Please design the outer panel for the back of a firefighting robot. It carries the controls and closes the openings behind them.

Datum: middle of the hull, heights from the ground. The hull is 524 mm wide, and its rear wall has M4 threads at x = ±235 and ±80, z = 350, and at x = ±235, z = 500. A water flange with an 80 mm spigot passes through at x = 0, z = 444, with six M8 on a 116 mm circle, the first at 30°; it clamps the panel to the wall.

The wall is open from x = 88 to 246 and z = 366 to 484. Stop button (58 mm guard), gauge (72 x 48), charging socket (46) and isolator (38) go there. Two brake handles sit at x = −164 and −224, z = 392, each over a 38 mm hole in the wall. All six have 22 mm necks.

The deck's underside is at z = 518. The tracks start at x = ±275. Above z = 434 the fenders begin, 118 mm ahead of the rear wall's outer face. Expect spray and gloved hands. 100 a year.

The hull wall behind takes the loads, so the panel only has to be flat, stiff and tight. I use 2 mm DC01, laser-cut with every hole in one go and folded twice. It is bedded on liquid gasket all round the openings, because the screws, up to 470 mm apart, wouldn't keep spray out by themselves.

It is 530 mm wide outside. The folded cheeks stand 1 mm off the hull's sides and 10 mm from the tracks, and stiffen both upright edges. They reach 119 mm forward at the top and are cut away below on a slope beside the tracks. The top edge stops 0.5 mm under the deck.

In the opening, the stop button sits high at x = 128, z = 460, with the gauge beside it at 218, 456. Charging socket and isolator go below, at 116, 390 and 224, 392. That leaves 19 mm or more between neighbours, and the nuts behind all clear the opening's edge.

Holes are 22.5 mm for the necks, 80.6 for the spigot, 9.5 for the M8 and 5 for the M4 screws.

CAD program (FreeCAD, mm):

```python
"""Rear panel."""

from math import cos, radians, sin
import FreeCAD as App
import Part
from FreeCAD import Vector


def ring(count, circle, start=0, about=(0, 0)):
    """Places on a bolt circle."""
    return [(about[0] + circle / 2 * cos(radians(start + 360 * k / count)), about[1] + circle / 2 * sin(radians(start + 360 * k / count))) for k in range(count)]


SIDES = (1, -1)  # right, left
HULL_REAR = -600
SKIN, SKIN_R, DECK_Z = 2, 2, 520
DECK_UNDER = DECK_Z - SKIN
DECK_X = 265
FENDER_REAR = -480
SKIRT_Z = 434
PANEL_BOTTOM, PANEL_REAR = 335, HULL_REAR - SKIN
STOP_BUTTON, GAUGE, CHARGE_SOCKET, ISOLATOR = (128, 460), (218, 456), (116, 390), (224, 392)
BRAKE_HANDLES = [(-164, 392), (-224, 392)]  # for the right track and the left: pulled and twisted, each holds its brake off for towing
PANEL_PARTS = [STOP_BUTTON, GAUGE, CHARGE_SOCKET, ISOLATOR, *BRAKE_HANDLES]
PANEL_SCREWS = [(x, 350) for x in (-235, -80, 80, 235)] + [(s * 235, 500) for s in SIDES]
PIPE_Z = 444
PIPE_BOLTS = ring(6, 116, 30)
PILOT_D = 80


def block(x, rear, front, bottom, top, r):
    """A box from -x to x, its two upright rear edges rounded."""
    box = Part.makeBox(2 * x, front - rear, top - bottom, Vector(-x, rear, bottom))
    edges = [e for e in box.Edges if e.BoundBox.ZLength > 1 and abs(e.CenterOfMass.y - rear) < 0.01]
    return box.makeFillet(r, edges)


def pocket(shape, d, spots):
    """Cuts round holes through the rear wall at (x, z) spots."""
    return shape.cut([Part.makeCylinder(d / 2, SKIN + 2, Vector(x, PANEL_REAR - 1, z), Vector(0, 1, 0)) for x, z in spots])


def shifted(points, by):
    return [(u + by[0], v + by[1]) for u, v in points]


cheek = FENDER_REAR - SKIN - 1
panel_top = DECK_UNDER - 0.5

# the folded sheet: a rear wall and two cheeks
part = block(DECK_X, PANEL_REAR, cheek, PANEL_BOTTOM, panel_top, SKIN_R + SKIN)
part = part.cut(block(DECK_X - SKIN, HULL_REAR, cheek + 1, PANEL_BOTTOM - 1, panel_top + 1, SKIN_R))

# beside the tracks
x = -DECK_X - 1
corners = [Vector(x, -588, PANEL_BOTTOM), Vector(x, cheek, PANEL_BOTTOM), Vector(x, cheek, SKIRT_Z)]
part = part.cut(Part.Face(Part.makePolygon(corners + corners[:1])).extrude(Vector(-2 * x, 0, 0)))

part = pocket(part, PILOT_D + 0.6, [(0, PIPE_Z)])
part = pocket(part, 9.5, shifted(PIPE_BOLTS, (0, PIPE_Z)))
part = pocket(part, 5, PANEL_SCREWS)
part = pocket(part, 22.5, PANEL_PARTS)

result = part.removeSplitter()
Part.show(result)
```
